A sealed transformer shows its oil level by a float that lifts a red flag into a clear dome. This part joins the dome to the float's pipe and guides the stem between them. 400 a year.

Heights are from the pipe's top face. The pipe has an M36 x 1.5 socket, 18 mm deep, and a 43 mm recess for its rubber seal; the face outside the recess is a hard stop. The dome screws in from above with an M36 x 1.5 spigot, 15 mm long, under a 50 mm flange. Its own seal, 36 x 42 x 3 mm, must be squeezed to 2.4 mm and no further.

The stem is 6 mm thick. Float and flag sit on it 64 mm apart, each with a 10 mm boss, 4 mm high, facing this part. They must travel 36 mm. The flag is 26 mm across and 16 mm high with its boss, and has to vanish when the oil is low. Oil at up to 100 °C and 30 kPa must pass freely at every float position.

Float and flag are 64 mm apart and travel 36 mm, so the web between them has to be 28 mm thick. That also makes a long guide: a 6.5 mm hole for the 6 mm stem.

Four 5 mm oil ways pass through the web, 12 mm from the axis. The 10 mm bosses stop against the web inside them, so neither float nor flag can shut off the oil.

The upper socket is 18 mm deep. It takes the dome's 15 mm spigot, and the 16 mm flag sinks into it out of sight when the level falls. Round its mouth is a recess 43 mm wide and 2.4 mm deep. The dome closes hard on the rim outside it, which sets the seal's squeeze.

The body is turned from brass bar, 49 mm across and 34 mm high above the pipe, with a 12 mm threaded spigot below. Six flats, 46 mm across, are milled on the upper 16 mm for a spanner.

The model, in CadQuery:

```python
"""Gauge body. A union between pipe and dome; its web guides the stem and lets the oil through."""

import math

import cadquery as cq

RELIEF_W, RELIEF_UNDER, RELIEF_OVER = 3, 2.3, 0.3  # DIN 76 undercuts of the fine threads
LEAD_IN, EDGE_BREAK = 1, 0.5  # chamfers
PORT_THREAD, PORT_DEPTH, PORT_SPIGOT = 36, 18, 12  # both threads, the depth of the upper socket, and the length of the spigot below
SEAL_FITTED = 2.4
PORT_RECESS_D = 43
GAUGE_D, GAUGE_H, GAUGE_AF, GAUGE_FLATS_H = 49, 34, 46, 16  # the union
STEM_GUIDE = 6.5  # the hole in its web that guides the stem
OIL_WAYS, OIL_WAY_D, OIL_WAY_R = 4, 5, 12  # through the web


def stepped(z, *steps):
    """Half section of a stepped shaft or bore that begins at z; each step is a diameter and the z where it ends."""
    points = [(0, z)]
    for d, end in steps:
        points += [(d / 2, points[-1][1]), (d / 2, end)]
    return cq.Workplane("XZ").polyline(points + [(0, points[-1][1])]).close()


floor = GAUGE_H - PORT_DEPTH
body = (
    stepped(-PORT_SPIGOT, (PORT_THREAD, -RELIEF_W), (PORT_THREAD - RELIEF_UNDER, 0), (GAUGE_D, GAUGE_H))
    .revolve(360, (0, 0, 0), (0, 1, 0))
    .edges(cq.selectors.RadiusNthSelector(-1)).chamfer(EDGE_BREAK)
    .faces("<Z").edges().chamfer(LEAD_IN)
)

# spanner flats
flats = (
    cq.Workplane("XY", origin=(0, 0, GAUGE_H))
    .circle(GAUGE_D)
    .polygon(6, GAUGE_AF / math.cos(math.pi / 6))
    .extrude(-GAUGE_FLATS_H)
)
bore = stepped(
    -PORT_SPIGOT,
    (STEM_GUIDE, floor),
    (PORT_THREAD + RELIEF_OVER, floor + RELIEF_W),
    (PORT_THREAD, GAUGE_H - SEAL_FITTED),
    (PORT_RECESS_D, GAUGE_H),
).revolve(360, (0, 0, 0), (0, 1, 0))

result = (
    body.cut(flats)
    .cut(bore)
    .copyWorkplane(cq.Workplane("XY", origin=(0, 0, GAUGE_H)))
    .polarArray(OIL_WAY_R, 0, 360, OIL_WAYS)
    .hole(OIL_WAY_D)
)
```
